Background: a robot finger curls through links, and this is the second of its three bones, for the left hand. All places are from the joint with the first bone, outward to the tip.

- That joint: 2 mm pin in a fork 8.4 mm wide. The first bone ends round, with a radius of 8 mm. Bend: 85°, with up to about 0.4 N m.
- A driving link, 1.5 mm thick, lies in the fork 2.5 to 4 mm from the middle, toward the robot's front. It pulls on a 2 mm pin 4.1 mm to the gripping side and 3.7 out.
- A second link, equally thick, lies at the same distance on the other side. It starts at a pin on the first bone, 3.8 out, and runs to a pin on the third bone, 4.7 mm to the gripping side and 27.7 out with the finger straight.
- Joint with the third bone: 2 mm pin, 25 out. That bone has a tongue 4.6 mm thick; bend about 50°.
- Pins go in from the robot's back and must not show in front.
- 400 a year; no moulds.

Two links and this bone share a fork of 8.4 mm. With the links starting 2.5 mm from the middle, the root becomes a tongue 4.6 mm thick, which clears each by 0.2 mm. It is 12 mm round about the joint, with a lobe of 5.2 mm for the driving link's pin. The joint hole is 2.3 mm, so it runs free on the 2 mm pin.

The round body starts only outside a radius of 8.5 mm, half a millimetre clear of the first bone's end, so the skins don't meet as the finger bends.

At the far end only one link arrives. The fork therefore reaches 4.2 mm to the link's side and 2.5 to the other, which leaves that cheek thicker. A channel on the link's side lets it pass along the bone. The hole for the joint pin is blind.

A tongue, an uneven fork and a channel in a body 15 mm across suit powder printing: PA12, painted.

CAD program (CadQuery, mm):

```python
"""Finger middle left. Origin at the joint with the first bone; the tip lies toward -z, the gripping side toward -x, the robot's back toward +y."""

import math
import cadquery as cq

FAR = 400


def polar(r, degrees):
    return r * math.cos(math.radians(degrees)), r * math.sin(math.radians(degrees))


def section(down, grip, back, half, n):
    """The outline across the bone, down from the joint: grip to back along x, half to each side along y. n: 2 an ellipse, 3 full, 6 nearly square."""
    mid, wide, edges = (grip + back) / 2, (back - grip) / 2, []
    turns = [k * math.pi / 400 for k in range(401)]
    rise = [abs(math.sin(t)) ** (2 / n) if 0 < k < 400 else 0 for k, t in enumerate(turns)]
    for high in (-half, half):
        fine = [cq.Vector(mid + wide * math.copysign(abs(math.cos(t)) ** (2 / n), math.cos(t)), high * r, -down) for t, r in zip(turns, rise)]
        run = [0]
        for a, b in zip(fine, fine[1:]):
            run.append(run[-1] + (b - a).Length)
        points, i = [fine[0]], 0
        for k in range(1, 12):
            s = run[-1] * k / 12
            while run[i + 1] <= s:
                i += 1
            points.append(fine[i] + (fine[i + 1] - fine[i]) * ((s - run[i]) / (run[i + 1] - run[i])))
        points.append(fine[-1])
        ways = [cq.Vector(0, way * high, 0).normalized() * (run[-1] / 12) for way in (1, -1)]
        edges.append(cq.Edge.makeSpline(points, tangents=ways, parameters=list(range(13)), scale=False))
    return cq.Wire.assembleEdges(edges)


def even(rows):
    """Rows at even steps, on curves that pass through the given ones and never overshoot them: a loft through uneven sections bulges."""
    steps = [math.hypot(b[0] - a[0], max(abs(v - u) for u, v in zip(a[1:4], b[1:4]))) for a, b in zip(rows, rows[1:])]
    rates = [[(v - u) / h for u, v in zip(a, b)] for a, b, h in zip(rows, rows[1:], steps)]
    slopes = [rates[0], *([2 * p * q / (p + q) if p * q > 0 else 0 for p, q in zip(a, b)] for a, b in zip(rates, rates[1:])), rates[-1]]
    out, count = [], 20
    for i in range(count):
        s, k = i * sum(steps) / (count - 1), 0
        while k < len(steps) - 1 and s > steps[k]:
            s, k = s - steps[k], k + 1
        t, h = s / steps[k], steps[k]
        out.append([(1 + 2 * t) * (1 - t) ** 2 * a + t * (1 - t) ** 2 * h * p + t * t * (3 - 2 * t) * b + t * t * (t - 1) * h * q for a, b, p, q in zip(rows[k], rows[k + 1], slopes[k], slopes[k + 1])])
    return out


def circle(d, at, start, end):
    """A round bar along y from start to end, at (x, z)."""
    return cq.Workplane("XZ", origin=(0, start, 0)).center(*at).circle(d / 2).extrude(start - end)


def oblong(x0, x1, z0, z1, start, end):
    return cq.Workplane("XY").box(x1 - x0, end - start, z1 - z0, centered=False).translate((x0, start, z0))


def strap(a, b, d, start, end):
    """Two round ends at a and b, joined by their tangents."""
    angle = math.degrees(math.atan2(b[1] - a[1], b[0] - a[0]))
    return (
        cq.Workplane("XZ", origin=(0, start, 0))
        .center((a[0] + b[0]) / 2, (a[1] + b[1]) / 2)
        .slot2D(math.dist(a, b) + d, d, angle)
        .extrude(start - end)
    )


BONE = [(5.5, -7.7, 7.7, 7.7, 2.4), (15, -7.4, 7.2, 7.3, 2.4), (25, -7.2, 7.2, 7.4, 2.3)]  # down, grip, back, half the width, fullness
BONE_BEFORE_BACK = 8
LEVER, STROKE, LINK_ARM, LINK_ANGLE = 6.5, 12, 5.5, -42
BEND = round(2 * math.degrees(math.atan(STROKE / 2 / LEVER)))
DIGIT_TONGUE, LINK_Y, LINK_EYE, DIGIT_FORK = 2.3, (2.5, 4), 4.8, 4.2  # half the tongue's width; the link's faces, and its eyes; half the fork's gap
JOINT_PIN, TONGUE_PIN = (2, 13, -6), (2, 5, -4)

# Round, and domed about the joint that it holds
long, grip, back, half, n = BONE[-1]
dome = [
    (long + back * math.sqrt(1 - f * f), grip * f, back * f, half * f, n)
    for f in (1, 0.99, 0.97, 0.93, 0.87, 0.8, 0.7, 0.6, 0.5, 0.4, 0.3, 0.2, 0.12)
]
skin = cq.Solid.makeLoft([section(*row) for row in even(BONE[:-1] + dome)])
bone = cq.Workplane(obj=skin)

# A later bone stands clear of the one before, and reaches into its fork
clear = BONE_BEFORE_BACK + 0.5
pin_at = polar(LINK_ARM, 180 - LINK_ANGLE)
tongue = (
    circle(12, (0, 0), -DIGIT_TONGUE, DIGIT_TONGUE)
    .union(circle(5.2, pin_at, -DIGIT_TONGUE, DIGIT_TONGUE))
    .union(oblong(-4.5, 4.5, -clear - 1, 0, -DIGIT_TONGUE, DIGIT_TONGUE))
)
bone = (
    bone.cut(circle(2 * clear, (0, 0), -FAR, FAR))
    .cut(oblong(-12, 0, -clear, 0, -FAR, FAR))
    .union(tongue)
    .cut(circle(JOINT_PIN[0] + 0.3, (0, 0), -FAR, FAR))
    .cut(circle(TONGUE_PIN[0], pin_at, -FAR, FAR))
)

# The fork for the next bone, and the way for the link that curls it
arm, anchor_angle, reach = 3.8, -92, 5.4
anchor, (x, z) = polar(arm, anchor_angle), polar(reach, -150)
bone = (
    bone.cut(circle(2 * reach + 6.2, (0, -long), -LINK_Y[0], DIGIT_FORK))
    .cut(oblong(-12, 12, -long - 12, -long + 6.5, -LINK_Y[0], DIGIT_FORK))
    .cut(strap(anchor, (x, z - long), LINK_EYE + 0.6, DIGIT_TONGUE, DIGIT_FORK))
    .cut(strap((arm, 0), (-reach, -long), 4, DIGIT_TONGUE, DIGIT_FORK))
    .cut(strap(polar(arm, anchor_angle + BEND), (x, -z - long), 3.6, DIGIT_TONGUE, DIGIT_FORK))
)

# The hole for a pin; its knurl takes up what a printed hole strays
bone = bone.cut(circle(JOINT_PIN[0], (0, -long), JOINT_PIN[2] - 0.2, 50))

result = bone
```
